Every step on a home stepper ends when the pedal arm comes down on the rear floor tube. A part under the arm must cushion this and hold the arm up.

- It sits under a beam of steel tube, 40 mm wide with a 2 mm wall, centred 294 mm behind the arm's pivot. The beam ends at 316 mm. Only the underside is open to tools, and it may be drilled.
- The floor tube is round, 38 mm across, and lies crosswise. It touches about 5 mm behind the part's centre.
- Unloaded, the beam should rest 20 to 26 mm above the tube, or the step gets too short.
- Under the greatest load, 0.95 kN, the beam must stay 13 mm or more above it; below that the arm's damper bottoms.
- One blow every two seconds, in sessions of 15 minutes.
- Quantity: 100,000 a year.

The part has to yield, but by less than 10 mm at 0.95 kN. A rubber block 23 mm high and 29 mm across does this. Its ring section is about 490 mm², so the stress is 1.9 MPa. With a modulus near 7 MPa it would give about 6 mm under a flat load. The round tube presses mostly behind the centre and sinks in deeper, by about 9 mm, which leaves 14 mm under the beam. That is only 1 mm above the limit, so a sample must confirm this; if it yields more, the rubber must be harder.

One tapping screw from below holds it. The screw passes a 5.2 mm hole in an 8 mm thick base and sits in a pocket 12 mm wide that opens to 13 mm. With a washer and a head about 4 mm high, the screw ends roughly 10 mm below the rubber's face, so the squeezed rubber still keeps steel off steel, by about 1 mm.

Transfer moulding suits this thick block. The outside tapers by 1 mm a side so that it leaves the mould, and the working edge is rounded to 1.5 mm.

CAD program (OpenSCAD, mm):

```openscad
// Bump stop, drawn upside down: z = 0 is the face on the beam, and z points down to the floor tube.

$fn = 96;

STOP_D = 29;
STOP_H = 23;
STOP_SEAT = 8;
STOP_FILLET = 1.5;

r = STOP_D / 2;

// lean of the outer wall, and the centre of the fillet between it and the end face
lean = atan(1 / STOP_H);
fillet_x = r - 1 - STOP_FILLET * (1 - sin(lean)) / cos(lean);
fillet_z = STOP_H - STOP_FILLET;
fillet_steps = 24;

rotate_extrude()
    polygon(concat(
        [[2.6, 0], [r, 0]],
        [for (i = [0 : fillet_steps])
            let (a = lean + (90 - lean) * i / fillet_steps)
            [fillet_x + STOP_FILLET * cos(a), fillet_z + STOP_FILLET * sin(a)]],
        [[6.5, STOP_H], [6, STOP_SEAT], [2.6, STOP_SEAT]]
    ));
```
